Pressing a toy's sound button must close a circuit on a board, and something has to push the button back. One part should do both. Zero is the board's face.

- Board: 1 mm thick, bare contact combs at the centre, and two 1.3 mm holes at (3.4, 3.4) and (3.4, -3.4).
- A conductive pill, 3 mm across and 0.5 thick, is to bridge the combs.
- Button: its inner face rests at 3.0 mm and travels 0.9 mm, where its own legs stop it. The legs leave 10 mm free between them.
- The contact should close well before the stop.
- A three-year-old's finger works it; a press of 1 to 3 N feels right.
- No separate spring; no tools to fit it.
- Yearly need: 100,000.

A rubber key can be spring, carrier and locator at once. Silicone keeps its spring over many presses and can be cured straight onto the pill, so the part is compression moulded with the pill lying in the mould.

The foot is 9 mm square and 0.8 mm thick, and fits between the button's legs. From it a sloping web, a little over half a millimetre thick, rises to a 3.6 mm key whose top meets the button at 3.0 mm. The web buckles softly and brings the button back. Its force depends on the rubber's hardness and is to be tested.

A foot that is closed all round shuts in the air under the key. By the time the contact closes, that air is squeezed by a third and adds about 1 N to the press; if it leaks out under the foot instead, the key is sucked down and comes back late. So a groove 1 mm wide and 0.3 mm deep runs in the foot's underside, from the hollow to the edge that has no pins.

The pill hangs 0.55 mm above the board. The circuit closes there, and the last 0.35 mm of travel presses the pill on, so small differences in height don't matter.

Two 1.6 mm pins push into the 1.3 mm holes and hold the pad by their squeeze. Both are on one side, so it can't be fitted the wrong way round. Soft pins that end flat and 0.3 mm wider than the holes won't start by hand, so each has a tip that tapers to 1.1 mm over its last 0.5 mm. That leaves the squeeze over 0.8 mm of the board's 1 mm.

The part in FreeCAD (millimetres):

```python
"""Contact pad. A silicone key whose web is the button's spring. It is cured onto the carbon pill at its tip."""

import FreeCAD as App
import Part
from FreeCAD import Vector

PAD_SIDE, PAD_HIGH, PAD_BASE, PAD_KEY_D, PAD_PIN, PAD_PIN_D = 9, 3, 0.8, 3.6, 3.4, 1.3
PAD_GAP = 0.55  # the key closes after this much of the button's travel
PAD_VENT = (1, 0.3)  # width and depth of the groove that lets the air out from under the key
PAD_TIP = 0.5  # the length over which a pin tapers, so that it starts in its hole by hand
PILL_D, PILL_T = 3, 0.5
BOARD = (18, 13, 1)


def turned(*points):
    """Revolves the outline (radius, height) about Z."""
    outline = [Vector(r, 0, z) for r, z in points]
    face = Part.Face(Part.makePolygon(outline + outline[:1]))
    return face.revolve(Vector(0, 0, 0), Vector(0, 0, 1), 360)


key, foot = PAD_KEY_D / 2, PAD_SIDE / 2 - 1
key_pad = Part.makeBox(PAD_SIDE, PAD_SIDE, PAD_BASE, Vector(-PAD_SIDE / 2, -PAD_SIDE / 2, 0))
key_pad = key_pad.makeFillet(0.8, [e for e in key_pad.Edges if e.BoundBox.ZLength > PAD_BASE / 2])
key_pad = key_pad.fuse(turned((0, PAD_BASE), (foot + 0.2, PAD_BASE), (key, PAD_HIGH - 0.5), (key - 0.05, PAD_HIGH), (0, PAD_HIGH)))
key_pad = key_pad.cut(turned((0, 0), (foot - 0.3, 0), (foot - 0.45, PAD_BASE - 0.15), (key - 0.1, PAD_HIGH - 1.2), (PILL_D / 2, PAD_GAP + PILL_T), (0, PAD_GAP + PILL_T)))
pins = []
for y in (PAD_PIN, -PAD_PIN):
    pins.append(Part.makeCylinder(PAD_PIN_D / 2 + 0.15, BOARD[2] - PAD_TIP, Vector(PAD_PIN, y, PAD_TIP - BOARD[2])))
    pins.append(Part.makeCone(PAD_PIN_D / 2 - 0.1, PAD_PIN_D / 2 + 0.15, PAD_TIP, Vector(PAD_PIN, y, -BOARD[2])))
key_pad = key_pad.multiFuse(pins)
key_pad = key_pad.cut(Part.makeBox(PAD_SIDE, *PAD_VENT, Vector(-PAD_SIDE, -PAD_VENT[0] / 2, 0)))  # from the hollow out through the edge without pins

result = key_pad.removeSplitter()
Part.show(result)
```
